Where an energy chain's upper run has no lower run beneath it, something must carry it at the same level. Two of these parts do so, one along each wall of a steel cable trough.

- Trough: 2,275 mm long, 239 mm wide inside, with another trough at one end or both. Its walls are 3 mm thick and bent up from the floor at an inside radius of 3 mm, with 9 mm holes every 65 mm, the first 32.5 mm from either end, 37 mm above the floor.
- Chain: 210 mm wide, glass-filled polyamide, running along the middle with its underside 50 mm above the floor.
- A socket bracket, 150 mm wide and 47 mm high, stands in the middle of the floor.
- The chain slides at up to 1.5 m/s, dry, without grease.
- 15 to 30 °C.
- 480 a year, and one kind should fit both walls.

Dry sliding against polyamide suggests acetal: it slides easily, wears little and can be sawn and drilled like wood.

The bar is 50 mm high to meet the chain's level, and 40 mm thick. Two bars leave 159 mm between them, enough for the 150 mm bracket, and each reaches 25 mm under the chain's edge. The long edges are rounded by 3.5 mm to clear the bend between the trough's floor and wall. Links run along these edges; what they can catch on is the bar's ends. The upper edges there have a 3 mm chamfer, as one bar may stand a little higher than the next.

Four blind M8 holes, 18 mm deep, face the wall 37 mm up, and match every ninth hole of the trough. The trough's rows are the same from both ends, so the bar turned end for end fits the other wall.

At 2,273 mm it leaves 1 mm at each end. Acetal grows about 0.22 mm per kelvin more than steel over this length, so when the hall is at its warmest a bar in one piece would push on its screws and might bow a little. From 15 to 30 °C it would gain 3.3 mm, but two bars in line have only 2 mm between them; its outer screws, 1,755 mm apart, would have to spread by 2.5 mm and have 1 mm of play in the trough's holes. So the bar, once drilled, is sawn through in the middle with a 3 mm cut, which leaves two halves of 1,135 mm. The saw follows a groove across the top, 9 mm wide and 4.5 mm deep, whose flanks remain as 3 mm chamfers like those of the ends. The program draws the bar before this last step, still in one piece. Each half has two screws 585 mm apart, which spread by less than 0.9 mm. The gaps stay open: where two bars meet, the ends beyond the screws grow by 0.8 mm together and can shift by 1 mm in the trough's holes, which takes 1.8 of the 2 mm; at the cut it is 1.8 of 3 mm. Turned end for end together, the halves still fit the other wall.

The part in FreeCAD (millimetres):

```python
"""Glide bar."""

import FreeCAD as App
import Part
from FreeCAD import Vector

TROUGH_L = 2275
TROUGH_T = 3
TROUGH_FIRST, TROUGH_PITCH = 32.5, 65  # holes
LINK_H = 50
TROUGH_HOLES = [TROUGH_FIRST + TROUGH_PITCH * k for k in range(TROUGH_L // TROUGH_PITCH)]
SIDE_ROW = 40
GLIDE_T, GLIDE_HOLES = 40, (3, 12, 21, 30)  # bar's thickness; the trough's holes that hold it
GLIDE_CUT, GLIDE_CHAMFER = 3, 3  # saw cut through the bar's middle, made last and not drawn; upper edges across the links' way


def make_glide_bar():
    """Carries the chain's upper run where no lower run lies under it. Drawn before it is sawn through at the groove in its middle, which gives it room to grow. X along it, Y = 0 on the trough's wall."""
    bar = Part.makeBox(TROUGH_L - 2, GLIDE_T, LINK_H, Vector(1, -GLIDE_T, 0))
    bar = bar.makeFillet(3.5, [e for e in bar.Edges if e.BoundBox.XLength > TROUGH_L / 2])
    cuts = [Part.makeCylinder(4, 18, Vector(TROUGH_HOLES[k], 0, SIDE_ROW - TROUGH_T), Vector(0, -1, 0)) for k in GLIDE_HOLES]
    for x, gap in ((0, 2), (TROUGH_L / 2, GLIDE_CUT), (TROUGH_L, 2)):
        size = (gap + 2 * GLIDE_CHAMFER) / 2**0.5  # a square bar on its edge chamfers both sides of the gap
        square = Part.makeBox(size, 2 * GLIDE_T, size, Vector(-size / 2, -GLIDE_T, -size / 2))
        square.rotate(Vector(0, 0, 0), Vector(0, 1, 0), 45)
        square.translate(Vector(x, -GLIDE_T / 2, LINK_H))
        cuts.append(square)
    return bar.cut(cuts)


result = make_glide_bar()
Part.show(result)
```
